This is the outer arm of a palletizing robot; 300 are needed a year. Take the middle of the elbow housing's joint face as datum. That face is 240 × 240 mm, with eight M16 threads at ±28 and ±84 up and ±103 across, and 12 mm dowels at ±103 on the middle line. The wrist's cross axis lies 1,323 mm ahead and 35 mm up. There a fork with 130 mm between its ears holds a pin with two taper roller bearings, 50 × 90 × 21.75. Peak drive torque puts 12.3 kN on the wrist, and each swing of the waist twists the arm. Two 15 mm cable bundles enter at the joint, are clipped by hand near it, and leave about 830 mm ahead on one side, where a parallel rod passes 213 mm from the arm's middle. The first clips sit on a cover of 160 × 120 mm, which four M6 screws hold at 136 × 96 mm. On the rod's side, about 1,055 mm ahead, two posts with M6 studs carry the clips from which the bundles loop to the wrist. An earth wire ends inside the arm on an M6 screw. Every kilogram loads the shoulder.

Low mass, bending and twist together call for a closed tube, and the cables can then run inside. It is sand-cast hollow in A356, with walls of 14 mm.

The moment at the joint is 12.3 × 1.323 = 16.3 kN m. There the tube is 204 × 164 mm, and the stress about 35 MPa. Toward the wrist it tapers to 106 × 110 mm. A 24 mm flange takes the eight screws and two dowels.

The wrist eye is 120 mm wide, which leaves 5 mm to each ear. Its bearing seats are bored 0.08 mm under size to hold the outer rings.

Openings weaken a tube in twist, so they are few and short. A 120 × 80 mm hand hole with a faced pad lies near the joint. The cables leave through a slot of 90 × 60 mm. Two 40 mm ports on the same side carry the sand core.

CAD program (build123d, mm):

```python
"""Forearm. The origin lies on the elbow's axis, in the arm's middle plane: x runs ahead along the tube, y up, and z across, away from the rod. The middle of the joint face lies at x 75, y 212."""

import math
from bisect import bisect
from collections import namedtuple
from functools import cache
from itertools import accumulate
from build123d import *

X = Vector(1, 0, 0)
Z = Vector(0, 0, 1)
FOREARM_L = 1420
FOREARM_SET = 10  # degrees between the forearm's tube and the line from elbow to wrist
DRAFT, STOCK, LEAD_IN = 1.5, 4, 0.8
RIM_BREAK = 1.5
PRESS = 0.08
PITCH = {3: 0.5, 4: 0.7, 5: 0.8, 6: 1, 8: 1.25, 10: 1.5, 12: 1.75, 16: 2, 20: 2.5}
TAP_DRILL = {3: 2.5, 4: 3.3, 5: 4.2, 6: 5, 8: 6.8, 10: 8.5, 12: 10.2, 16: 14, 20: 17.5}
CLEARANCE = {3: 3.4, 4: 4.5, 5: 5.5, 6: 6.6, 8: 9, 10: 11, 12: 13.5, 16: 17.5, 20: 22}
HEAD_D = {3: 5.5, 4: 7, 5: 8.5, 6: 10, 8: 13, 10: 16, 12: 18, 16: 24, 20: 30}
DOWEL = (12, 40)  # two in each flat joint of the arm
BOTH = (1, -1)
Bearing = namedtuple("Bearing", "name bore od t b c roller n angle lean apex s grams shoulder")  # shoulder: the bore that clears the cage, where the cored hole is less
Pivot = namedtuple("Pivot", "bearing collar seal_w nut_d nut_w pitch eye reach head_d head_t screw screws circle press", defaults=(PRESS,))  # reach: from the eye's middle to the shaft's head
BEARING_32008 = Bearing("32008", 40, 68, 19, 19, 14.5, 6.6, 22, 13.856, 12.358, -114.304, 126.157, (89, 181), 61)
BEARING_30210 = Bearing("30210", 50, 90, 21.75, 20, 17, 9.4, 20, 15.996, 14.12, -127.99, 143.474, (178, 362), 81)
BEARING_30216 = Bearing("30216", 80, 140, 28.25, 26, 22, 14.1, 21, 15.996, 14.195, -202.961, 224.28, (528, 1072), None)
STUB = Pivot(BEARING_32008, 50, 8, 58, 9, 1.5, 72, 84, 82, 10, 6, 4, 66)
LINK = Pivot(BEARING_30210, 65, 10, 70, 11, 1.5, 76, 77, 100, 10, 6, 4, 83)
WRIST = LINK._replace(eye=120, reach=110)
ELBOW = Pivot(BEARING_30216, 100, 12, 105, 15, 2, 176, 143, 158, 14, 8, 6, 136)
ROCKER = ELBOW._replace(eye=108, press=0.11)  # its cups stay tight in the aluminium up to 70 C
HAND_HOLE, HATCH, HATCH_PITCH = (120, 80), (160, 120, 3.04), (136, 96)
JOINT_X, JOINT_Y, JOINT_SIDE, JOINT_T = 75, 212, 240, 24
JOINT_Z = 103
JOINT_BOLTS = [(JOINT_Y + y, s * JOINT_Z) for y in (-84, -28, 28, 84) for s in BOTH]  # on hardened washers, at 200 N m


def cross_section(x, y0, y1, z0, z1, n, mid, slope, side):
    """The outline across X at x: y0 to y1 wide at height mid, z0 to z1 high. n: 2 an ellipse, 3 full, 6 nearly square; (above, below) if they differ. Both halves lean in from mid by slope, the draft."""
    y, half, edges = (y0 + y1) / 2, (y1 - y0) / 2, []
    for high, power in zip((z1 - mid, z0 - mid), n if isinstance(n, tuple) else (n, n)):
        if abs(high) < 1e-6:
            edges.append(Edge.make_line((x, y1, mid), (x, y0, mid)))
            continue
        lean = min(slope * abs(high), 0.6 * half)
        turns = [k * math.pi / 400 for k in range(401)]
        rise = [abs(math.sin(t)) ** (2 / power) if 0 < k < 400 else 0 for k, t in enumerate(turns)]
        fine = [Vector(x, y + (half - lean * r) * math.copysign(abs(math.cos(t)) ** (2 / power), math.cos(t)), mid + high * r) for t, r in zip(turns, rise)]
        run = [0, *accumulate((b - a).length for a, b in zip(fine, fine[1:]))]
        spots = [(bisect(run, s := run[-1] * k / 12) - 1, s) for k in range(1, 12)]
        points = [fine[0], *(fine[i] + (fine[i + 1] - fine[i]) * ((s - run[i]) / (run[i + 1] - run[i])) for i, s in spots), fine[-1]]
        ways = [Vector(0, -lean, way * high).normalized() * (run[-1] / 12) for way in (1, -1)]
        edges.append(Edge.make_spline(points, ways, parameters=list(range(13)), scale=False))
    return Wire([edges[side < 0], Edge.make_line((x, y0, mid), (x, y1, mid))] if side else edges)


def rounded(s, depth, how):
    """Rows that close the end s over depth: a "dome", a barrel about "y" or "z" (which narrows at its tip, for draft), or "flat" with an edge of that radius."""
    x, y0, y1, z0, z1, n, mid = s
    y, out = (y0 + y1) / 2, []
    for f in (0.12, 0.2, 0.3, 0.4, 0.5, 0.6, 0.7, 0.8, 0.87, 0.93, 0.97, 0.99, 1):
        fy, fz = {"dome": (f, f), "y": (1, f), "z": (f, 1 - (1 - f) ** 4 * 1.3), "flat": (1, 1)}[how]
        edge = abs(depth) * (1 - f) * (how == "flat")
        out.append((x + depth * (1 - math.sqrt(1 - f * f)), y + (y0 - y) * fy + edge, y + (y1 - y) * fy - edge, mid + (z0 - mid) * fz + edge, mid + (z1 - mid) * fz - edge, n, mid))
    return out


def even(rows):
    """Rows at even steps, on curves that pass through the given ones and never overshoot them: a loft through uneven sections bulges."""
    flat = [(*r[:5], *(r[5] if isinstance(r[5], tuple) else (r[5], r[5])), r[6]) for r in rows]
    steps = [math.hypot(b[0] - a[0], max(abs(v - u) for u, v in zip(a[1:5], b[1:5]))) for a, b in zip(flat, flat[1:])]
    rates = [[(v - u) / h for u, v in zip(a, b)] for a, b, h in zip(flat, flat[1:], steps)]
    slopes = [rates[0], *([2 * p * q / (p + q) if p * q > 0 else 0 for p, q in zip(a, b)] for a, b in zip(rates, rates[1:])), rates[-1]]
    out, count = [], min(max(round(sum(steps) / 30), 20), 32)
    for i in range(count):
        s, k = i * sum(steps) / (count - 1), 0
        while k < len(steps) - 1 and s > steps[k]:
            s, k = s - steps[k], k + 1
        t, h = s / steps[k], steps[k]
        r = [(1 + 2 * t) * (1 - t) ** 2 * a + t * (1 - t) ** 2 * h * p + t * t * (3 - 2 * t) * b + t * t * (t - 1) * h * q for a, b, p, q in zip(flat[k], flat[k + 1], slopes[k], slopes[k + 1])]
        out.append((*r[:5], (r[5], r[6]), r[7]))
    return out


def laid(rows, wall, start, end, past):
    rows = [(*r[:5], r[5] if len(r) > 5 else 2.5, r[6] if len(r) > 6 else (r[3] + r[4]) / 2) for r in rows]
    if wall:
        slope = lambda k, i: (rows[min(k + 1, len(rows) - 1)][i] - rows[max(k - 1, 0)][i]) / (rows[min(k + 1, len(rows) - 1)][0] - rows[max(k - 1, 0)][0])
        rows = [(r[0], *(r[i] + wall * math.hypot(1, slope(k, i)) * (1 if i % 2 else -1) for i in range(1, 5)), *r[5:]) for k, r in enumerate(rows)]
    for way, how in ((1, start), (-1, end)):
        first, rest = (rows[0], rows[1:]) if way > 0 else (rows[-1], rows[-2::-1])
        first = (first[0] + way * (wall if how else -past * bool(wall)), *first[1:])
        rows = ((rounded(first, way * max(how[0] - wall, 1), how[1]) if how else [first]) + rest)[::way]
    return even(rows)


def body(rows, wall=0.0, start=None, end=None, side=0, past=1.0, draft=1.5, at=Plane.XY):
    """A smooth solid along X through rows (x, y0, y1, z0, z1, n, mid); n and mid may be left off; mid = z0 (a flat bottom) is for solid bodies with square or dome ends only.
    start, end: (depth, "dome", "y", "z" or "flat") closes that end inside the first or last x, round or with an edge radius, and the next row lies further in than depth; None cuts it square and leaves it open.
    With wall: the room inside, which runs past an open end. side: 1 or -1 gives only what lies above or below mid; a room then reaches 1 past it, so that a half shell is the one less the other. at: where X, Y and Z lie."""
    rows = [(*r[:6], r[6] - side * bool(wall)) for r in laid(rows, wall, start, end, past)]
    near = [(rows[max(k - 1, 0)], rows[min(k + 1, len(rows) - 1)]) for k in range(len(rows))]
    steep = [min(math.hypot(1, max(abs(b[1] - a[1]), abs(b[2] - a[2])) / (b[0] - a[0])), 4) for a, b in near]
    return Solid.make_loft([at * cross_section(*r, math.tan(math.radians(draft)) * s, side) for r, s in zip(rows, steep)])


def polar(r, angle, z=0):
    return Vector(r * math.cos(math.radians(angle)), r * math.sin(math.radians(angle)), z)


def outline(circles, less=0.0, z=0.0):
    """A closed line that runs anticlockwise round circles (x, y, r), like a belt. A negative r is a hollow, whose deepest point lies at x, y."""
    chords = [Vector(b[1] - a[1], a[0] - b[0]) for a, b in zip(circles[-1:] + circles, circles[1:] + circles[:1])]
    circles = [(x - r * n.X / n.length, y - r * n.Y / n.length, r) if r < 0 else (x, y, r) for (x, y, r), n in zip(circles, chords)]
    normals = [math.degrees(math.atan2(b[1] - a[1], b[0] - a[0]) - math.acos((a[2] - b[2]) / math.dist(a[:2], b[:2]))) for a, b in zip(circles, circles[1:] + circles[:1])]
    arcs = []
    for (x, y, r), come, go in zip(circles, normals[-1:] + normals, normals):
        turn = (go - come) % 360 - 360 * (r < 0)
        arcs.append([Vector(x, y, z) + polar(r - less, come + turn * f) for f in (0, 0.5, 1)])
    return Wire([e for a, b in zip(arcs, arcs[1:] + arcs[:1]) for e in (Edge.make_three_point_arc(*a), Edge.make_line(a[2], b[0]))])


def corners(x0, y0, x1, y1, r):
    return [(x0 + r, y0 + r, r), (x1 - r, y0 + r, r), (x1 - r, y1 - r, r), (x0 + r, y1 - r, r)]


def slab(circles, z0, z1, parting=0.0, edge=0.0, at=Plane.XY):
    """An outline from z0 to z1 with draft away from the parting, and its edges rounded; edge may be (below, above)."""
    levels = [z0, parting, z1] if z0 < parting < z1 else [z0, z1]
    widest = min(abs(z - parting) for z in levels)
    solid = Solid.make_loft([outline(circles, (abs(z - parting) - widest) * math.tan(math.radians(DRAFT)), z) for z in levels], ruled=True)
    for z, r in zip((z0, z1), edge if isinstance(edge, tuple) else (edge, edge)):
        if r:
            solid = solid.fillet(r, [e for e in solid.edges() if abs(e.center().Z - z) < 1e-4])
    return at * solid


def boss(x, y, r, z0, z1, parting=0.0, at=Plane.XY, broken=False):
    """A round boss with draft away from the parting; r holds at its narrower end. broken: its ends keep a chamfer once they are faced."""
    rim = (STOCK + RIM_BREAK) * broken
    levels = [z0 + rim, parting, z1 - rim] if z0 < parting < z1 else [z0 + rim, z1 - rim]
    far = max(abs(z - parting) for z in (z0, z1))
    wall = [(r + (far - abs(z - parting)) * math.tan(math.radians(DRAFT)), z) for z in levels]
    if broken:
        wall = [(wall[0][0] - rim, z0), *wall, (wall[-1][0] - rim, z1)]
    return at * Pos(x, y) * spun([(0, z0), *wall, (0, z1)])


def spun(profile):
    """A profile of (r, z) turned about z."""
    return Solid.revolve(Face(Wire.make_polygon([(r, 0, z) for r, z in profile])), 360, Axis.Z)


def fused(first, *rest):
    for solid in rest:
        first = first + solid
    return first


Seat = namedtuple("Seat", "at up d depth cored fit", defaults=(0, False))  # a round face or bore; at: the middle of its mouth; cored: the hole that is there before
Flat = namedtuple("Flat", "at up length width depth")  # a faced rectangle
Drilling = namedtuple("Drilling", "at up d depth tap thread ream sink pitch", defaults=(0, 0, False, None, 0))  # sink: a counterbore (d, depth); pitch: if it is fine


def facing(at, up):
    """The plane at a place that looks along up."""
    return Plane(Vector(at), x_dir=X if abs(up.X) < 1e-6 else Z.cross(up), z_dir=up)


def grid(at, pitch):
    return [(at[0] + sx * pitch[0] / 2, at[1] + sy * pitch[1] / 2) for sx in (-1, 1) for sy in (-1, 1)]


def tapped(places, up, m, thread, through=0):
    return [Drilling(Vector(p), up, TAP_DRILL[m], through or thread + math.ceil(3 * PITCH[m]), m, thread) for p in places]


def cleared(places, up, m, depth, sink=0):
    return [Drilling(Vector(p), up, CLEARANCE[m], depth, sink=(math.ceil(HEAD_D[m] * 1.08), sink) if sink else None) for p in places]


def reamed(places, up, d, depth):
    return [Drilling(Vector(p), up, d, depth, ream=True) for p in places]


def faced(at, up, d, cored=0, stock=STOCK):
    return Seat(Vector(at) + up * stock, up, d, stock, cored)


def bored(at, up, d, depth, cored):
    return Seat(Vector(at), up, d, depth, cored, True)


def tool_shape(cut):
    """What a machined feature takes away."""
    if isinstance(cut, Flat):
        return facing(cut.at, cut.up) * Pos(-cut.length / 2, -cut.width / 2, -cut.depth) * Solid.make_box(cut.length, cut.width, cut.depth + 1)
    r = cut.d / 2
    if isinstance(cut, Seat):
        wall = [(0, -cut.depth), (r, -cut.depth), *([(r, -LEAD_IN), (r + LEAD_IN, 0)] if cut.fit else [])]
    else:
        wall = [(0, -cut.depth - 0.3 * cut.d), (r, -cut.depth)]
        if cut.tap:
            wall = wall + [(r, -cut.thread), (cut.tap / 2, -cut.thread)] if cut.thread < cut.depth else [(0, -cut.depth), (cut.tap / 2, -cut.depth)]
        if cut.sink:
            wall += [(wall[-1][0], -cut.sink[1]), (cut.sink[0] / 2, -cut.sink[1])]
    return facing(cut.at, cut.up) * spun([*wall, (wall[-1][0], 1), (0, 1)])


def machine(seats=(), holes=()):
    """Cuts faces and bores, then holes, from the part that is being built."""
    for seat in seats:
        add(tool_shape(seat), mode=Mode.SUBTRACT, clean=False)
    if holes:
        add([tool_shape(hole) for hole in holes], mode=Mode.SUBTRACT, clean=False)


def seat_depths(p):
    """How deep the bearings lie in an eye: on the side of the shaft's head, and on the other."""
    near = p.seal_w + 2 + p.bearing.t
    return near, near + (p.nut_w + 1 if p in (STUB, ROCKER) else 0)


def eye_cored(p):
    return p.bearing.od - 18


def eye_seats(p, at, face_d):
    """An eye: two faces, two bearing seats and the shoulder between them."""
    seats = []
    for up, depth in zip((Z, -Z), seat_depths(p)):
        mouth = Vector(at) + up * (p.eye / 2)
        seats += [faced(mouth, up, face_d, eye_cored(p)), bored(mouth, up, p.bearing.od - p.press, depth, eye_cored(p))]
    if p.bearing.shoulder:
        near, far = seat_depths(p)
        seats.append(Seat(Vector(at) + Z * (p.eye / 2 - near), Z, p.bearing.shoulder, p.eye - near - far + 0.5, eye_cored(p)))
    return seats


def eye_core(p, at):
    return boss(at[0], at[1], eye_cored(p) / 2, at[2] - p.eye / 2 - 30, at[2] + p.eye / 2 + 30, at[2])


def hatch_pad(x, y, z):
    return Pos(x, y) * slab(corners(-HATCH[0] / 2, -HATCH[1] / 2, HATCH[0] / 2, HATCH[1] / 2, 12), z - STOCK, z + 18)


def hatch_core(x, y, z):
    length, width = HAND_HOLE
    return slab([(x - s * (length - width) / 2, y, width / 2) for s in BOTH], z - 30, z + 36)


def hatch_seat(x, y, z):
    return Flat(Vector(x, y, z - STOCK), -Z, HATCH[0] + 10, HATCH[1] + 10, STOCK)


def hatch_holes(x, y, z):
    return tapped([(*at, z) for at in grid((x, y), HATCH_PITCH)], -Z, 6, 12)


WRIST_PIN = polar(FOREARM_L, FOREARM_SET)
JOINT_DOWELS = [(JOINT_X, JOINT_Y, s * JOINT_Z) for s in BOTH]
FOREARM_ROWS = [(JOINT_X + 10, 114, 318, -82, 82, 5), (320, 132, 316, -78, 78, 5), (560, 150, 312, -72, 72, 5), (850, 152, 294, -66, 66, 5), (1100, 160, 286, -60, 60, 5), (1290, 178, 294, -56, 56, 5), (WRIST_PIN.X, 194, 300, -55, 55, 5)]
FOREARM_WALL = 14
FOREARM_OUTLET = [(890, 224, 30), (920, 224, 30)]  # on the rod's side, and short, as every swing of the waist twists the tube
FOREARM_PORTS = [(470, 230), (760, 226)]  # carry the core, on the rod's side
FOREARM_SEATS = [*eye_seats(WRIST, WRIST_PIN, 130), *(Flat(Vector(JOINT_X - 10, JOINT_Y, s * 121), Z * s, 20, JOINT_SIDE + 30, 122) for s in (1, -1))]
FOREARM_LANDS = [Flat(Vector(JOINT_X + JOINT_T + 10, JOINT_Y, s * 122), Z * s, 20, JOINT_SIDE + 30, 36) for s in (1, -1)]  # under the screws' heads
FOREARM_HATCH = (320, 224, -84)
FOREARM_SEATS += [*FOREARM_LANDS, hatch_seat(*FOREARM_HATCH)]
FOREARM_EARTH = tapped([(*FOREARM_PORTS[0], 46)], -Z, 6, 10)[0]  # on a boss inside, behind the first port
FOREARM_VENT = Drilling(Vector(1273, 234, 57), Z, 8.5, 20)
FOREARM_AIM = -10  # of the two wrist loops where they leave their clips
FOREARM_POSTS = tapped([Vector(1130, 223, -80) + polar(s * 28, FOREARM_AIM + 90) for s in BOTH], -Z, 6, 14)
FOREARM_HOLES = cleared([(JOINT_X, y, z) for y, z in JOINT_BOLTS], -X, 16, JOINT_T + 6) + reamed(JOINT_DOWELS, -X, DOWEL[0], JOINT_T + 2) + hatch_holes(*FOREARM_HATCH) + [*FOREARM_POSTS, FOREARM_EARTH, FOREARM_VENT]


@cache
def forearm_skin():
    flange = slab(corners(JOINT_X - 5.5, JOINT_Y - JOINT_SIDE / 2, JOINT_X + JOINT_T + 5, JOINT_Y + JOINT_SIDE / 2, 12), -JOINT_SIDE / 2, JOINT_SIDE / 2, edge=4)
    return fused(body(FOREARM_ROWS), flange, hatch_pad(*FOREARM_HATCH), slab([(h.at.X, h.at.Y, 9) for h in FOREARM_POSTS], FOREARM_POSTS[0].at.Z, -50), boss(WRIST_PIN.X, WRIST_PIN.Y, 60, -WRIST.eye / 2 - STOCK, WRIST.eye / 2 + STOCK))


@cache
def forearm_core():
    room = body(FOREARM_ROWS, FOREARM_WALL, end=(30, "dome"), past=80) - boss(WRIST_PIN.X, WRIST_PIN.Y, 58, -70, 70) - boss(FOREARM_EARTH.at.X, FOREARM_EARTH.at.Y, 11, FOREARM_EARTH.at.Z, 70, 70)
    return Compound([fused(room, slab(FOREARM_OUTLET, -100, -20), hatch_core(*FOREARM_HATCH), *(boss(x, y, 20, -115, -20) for x, y in FOREARM_PORTS)), eye_core(WRIST, tuple(WRIST_PIN))])


with BuildPart() as forearm:
    add(forearm_skin())
    add(forearm_core(), mode=Mode.SUBTRACT)
    machine(FOREARM_SEATS, FOREARM_HOLES)

result = forearm.part
```
